Design one of the two crossed blades of hand-held hedge shears, with at least 180 mm of edge for green stems up to 8 mm; 100,000 are needed a year. Take the pivot as datum, x toward the tip, y toward the blade's back and z = 0 on the face that slides on the other blade, whose edge also passes 13.5 mm from the pivot. It turns on an 8 mm shank, and a spring on top drops a 3 × 2 mm tab into it 19.9 mm behind the pivot, 4 degrees round toward the edge's side.

The handle's datum is at (-71.3, -26.7, 4.4); its axis runs back from there, 8 degrees toward the edge's side and 8 degrees up. The handle's plug has a groove 21 × 3 mm that ends 90 mm behind that datum, its tube starts at 3 mm and a 5 mm rivet crosses at 48 mm. The hand pushes sideways with 200 N at 179 mm. The edges must touch wherever they cross, in wet use.

The edge has to stay sharp and the neck has to carry the hand's moment, so I stamp the whole piece from 3 mm C45 strip, harden it to about 50 HRC and grind the sliding face, leaving 2.9 mm.

The neck is 21 mm wide at its narrowest: 200 N × 215 mm / (3 × 21² / 6) = 195 MPa in its plane, far below yield. It bends up by 8 degrees from 49 mm behind the pivot to meet the handle's axis. A shoulder stops the tube.

The straight edge is about 204 mm long with a 24 degree bevel. From x = 60 the blade curves toward its partner on a 10 m radius, 1.3 mm at the tip, so that the edges press where they cross. Forty gullets, 0.9 mm deep at 3 mm pitch, keep stems from sliding forward; a profiled wheel grinds them across the bevel. The pivot hole is 8.2 mm for running play, and a 4.5 mm hole takes the spring's tab.

The model, in FreeCAD:

```python
"""Upper blade."""

import FreeCAD as App
import Part
from FreeCAD import Vector
from math import cos, degrees, radians, sin, tan

STRIP, FACE_STOCK = 3, 0.1  # the strip, and what is ground off its sliding face
BLADE_T, BLADE_MID = STRIP - FACE_STOCK, STRIP / 2 - FACE_STOCK
EDGE_Y, BACK_X, BACK_Y, TIP_ANGLE, TIP_R = -13.5, 178, 18, 30, 3
TIP_X = BACK_X + (BACK_Y - EDGE_Y) / tan(radians(TIP_ANGLE))
BEVEL_X, BEVEL_ANGLE = 17, 24
BOW_X, BOW_R = 60, 10000  # the set: from here each blade curves toward the other, by 1.3 at its tip, so the edges press where they cross
BOW_ANGLE = degrees((TIP_X - BOW_X) / BOW_R)
GULLET_XS = range(42, 160, 3)
GULLET_W, GULLET_DEPTH, GULLET_ANGLE = 2.6, 0.9, 26
NECK_INNER = [(-10, 14.5, 22), (-45, -13, 36)]
NECK_OUTER = [(-39, -33, 62), (-8.5, EDGE_Y, 12)]
CRANK, CRANK_R, LOWER_CRANK_X = 8, 12, -29  # both necks bend up from the cutting plane, by an angle
UPPER_CRANK_X = LOWER_CRANK_X - 2 * BLADE_MID / tan(radians(CRANK))  # brings both handles into one plane
FACE_END_X = LOWER_CRANK_X + 1
PIVOT_HOLE = 8.2
TAB_HOLE = 4.5
SPLAY, HANDLE_X, HANDLE_Y, NECK_IN = 8, -74.5, -16.5, -17
TANG_L, TANG_W = 90, 21
RIVET_X = -48
RIVET_HOLE = 5.2
COLLAR_WALL = 3
SPRING_RISE = 5
SPRING_R = 8
SPRING_DROP = 35
SPRING_TURN = 4
SPRING_REAR_X = -9
TAB_L = 2.5
SPRING_LEG = (SPRING_RISE - SPRING_R * (1 - cos(radians(SPRING_DROP)))) / sin(radians(SPRING_DROP))
SPRING_REACH = SPRING_R * sin(radians(SPRING_DROP)) + SPRING_LEG * cos(radians(SPRING_DROP))
TAB_X = SPRING_REAR_X - SPRING_REACH - TAB_L / 2
TAB_AT = (TAB_X * cos(radians(SPRING_TURN)), TAB_X * sin(radians(SPRING_TURN)))
HANDLE = (
    App.Placement(Vector(0, 0, 0), App.Rotation(Vector(0, 0, 1), SPLAY))
    * App.Placement(Vector(HANDLE_X, HANDLE_Y, BLADE_MID), App.Rotation(Vector(1, 0, 0), 180))
)  # its place on the flat blank
UPPER_CRANK = (UPPER_CRANK_X, CRANK, CRANK_R + STRIP / 2, BLADE_MID)


def polygon_face(points):
    return Part.Face(Part.makePolygon([*points, points[0]]))


def rounded(corners):
    """A wire through corners (x, y, radius)."""
    points = [Vector(x, y, 0) for x, y, _ in corners]
    arcs = []
    for i, (_, _, r) in enumerate(corners):
        corner = points[i]
        back = (points[i - 1] - corner).normalize()
        on = (points[(i + 1) % len(points)] - corner).normalize()
        half = back.getAngle(on) / 2
        start = corner + back * (r / tan(half))
        middle = corner + (back + on).normalize() * (r / sin(half) - r)
        end = corner + on * (r / tan(half))
        arcs.append((start, middle, end))
    edges = []
    for i, (start, middle, end) in enumerate(arcs):
        edges.append(Part.Arc(start, middle, end).toShape())
        edges.append(Part.LineSegment(end, arcs[(i + 1) % len(arcs)][0]).toShape())
    return Part.Wire(edges)


def ahead(x):
    """A block that holds all of the blade in front of x."""
    return Part.makeBox(2 * BACK_X, 4 * BACK_X, 4 * BACK_X, Vector(x, -2 * BACK_X, -2 * BACK_X))


def swing(flat, x, angle, radius, mid, share=1):
    """Where flat strip goes behind a bend that starts at x; radius and height mid are those of its middle plane."""
    axis = mid + radius
    shift = Vector(radius * radians(angle) * share, 0, 0)
    return flat.translated(shift).rotated(Vector(x, 0, axis), Vector(0, 1, 0), angle * share)


def folded(flat, x, angle, radius, mid):
    """The flat blank with all that lies behind x bent up by angle."""
    length = radius * radians(angle)
    sections = []
    for k in range(5):
        front = flat.common(ahead(x - length * k / 4))
        section = min(front.Faces, key=lambda face: face.CenterOfMass.x).OuterWire
        sections.append(swing(section, x, angle, radius, mid, k / 4))
    rear = swing(flat.cut(ahead(x - length)), x, angle, radius, mid)
    return flat.common(ahead(x)).fuse(Part.makeLoft(sections, True)).fuse(rear)


def on_handle(x, y):
    point = HANDLE.multVec(Vector(x, y, 0))
    return point.x, point.y


def bow(x):
    """How far the set takes the sliding face below z = 0."""
    return max(x - BOW_X, 0) ** 2 / (2 * BOW_R)


def blade_outline():
    """Both blades are cut to one outline. The tube's end stops on the neck's shoulder, which lines up the rivet's holes."""
    half = TANG_W / 2
    tang = [(0, NECK_IN, 3), (-COLLAR_WALL, NECK_IN, 1.5), (-COLLAR_WALL, -half, 1.5), (-TANG_L, -half, 1.5), (-TANG_L, half, 1.5), (0, half, 100)]
    return [(TIP_X, EDGE_Y, TIP_R), (BACK_X, BACK_Y, 5), *NECK_INNER, *[(*on_handle(x, y), r) for x, y, r in tang], *NECK_OUTER]


def blade(crank):
    """What both blades share: blank, rivet hole, bent neck, ground face, bevel and set."""
    outline = Part.Face(rounded(blade_outline()))
    rivet_hole = Part.makeCylinder(RIVET_HOLE / 2, STRIP, Vector(*on_handle(RIVET_X, 0), 0))
    blank = outline.extrude(Vector(0, 0, STRIP)).cut(rivet_hole).translated(Vector(0, 0, -FACE_STOCK))
    ground = Part.makeBox(2 * BACK_X, 4 * BACK_Y, STRIP, Vector(FACE_END_X, -2 * BACK_Y, -STRIP))
    bevel = polygon_face([
        Vector(BEVEL_X, EDGE_Y, 0),
        Vector(BEVEL_X, EDGE_Y + STRIP / tan(radians(BEVEL_ANGLE)), STRIP),
        Vector(BEVEL_X, EDGE_Y - 1, STRIP),
        Vector(BEVEL_X, EDGE_Y - 1, 0),
    ]).extrude(Vector(BOW_X, 0, 0))
    heel = folded(blank, *crank).cut(ground).cut(bevel).cut(ahead(BOW_X))
    profile = outline.extrude(Vector(0, 0, 4 * STRIP)).translated(Vector(0, 0, -2 * STRIP))
    bowed = polygon_face([
        Vector(BOW_X, EDGE_Y, 0),
        Vector(BOW_X, 2 * BACK_Y, 0),
        Vector(BOW_X, 2 * BACK_Y, BLADE_T),
        Vector(BOW_X, EDGE_Y + BLADE_T / tan(radians(BEVEL_ANGLE)), BLADE_T),
    ]).revolve(Vector(BOW_X, 0, -BOW_R), Vector(0, 1, 0), BOW_ANGLE)
    return bowed.common(profile).fuse(heel).removeSplitter()


pivot_hole = Part.makeCylinder(PIVOT_HOLE / 2, 3 * STRIP, Vector(0, 0, -STRIP))
tab_hole = Part.makeCylinder(TAB_HOLE / 2, 3 * STRIP, Vector(*TAB_AT, -STRIP))

# the notch is drawn on the sliding face and cut along the slant
slant = Vector(0, cos(radians(GULLET_ANGLE)), sin(radians(GULLET_ANGLE)))
gullet = polygon_face([
    Vector(0, GULLET_DEPTH, 0),
    Vector(-GULLET_W / 2, 0, 0),
    Vector(-GULLET_W / 2, -1, 0),
    Vector(GULLET_W / 2, -1, 0),
    Vector(GULLET_W / 2, 0, 0),
]).translated(slant * (-3 * STRIP)).extrude(slant * (6 * STRIP))
gullets = Part.makeCompound([gullet.translated(Vector(x, EDGE_Y, -bow(x))) for x in GULLET_XS])

result = blade(UPPER_CRANK).cut(pivot_hole).cut(tab_hole).cut(gullets)
Part.show(result)
```
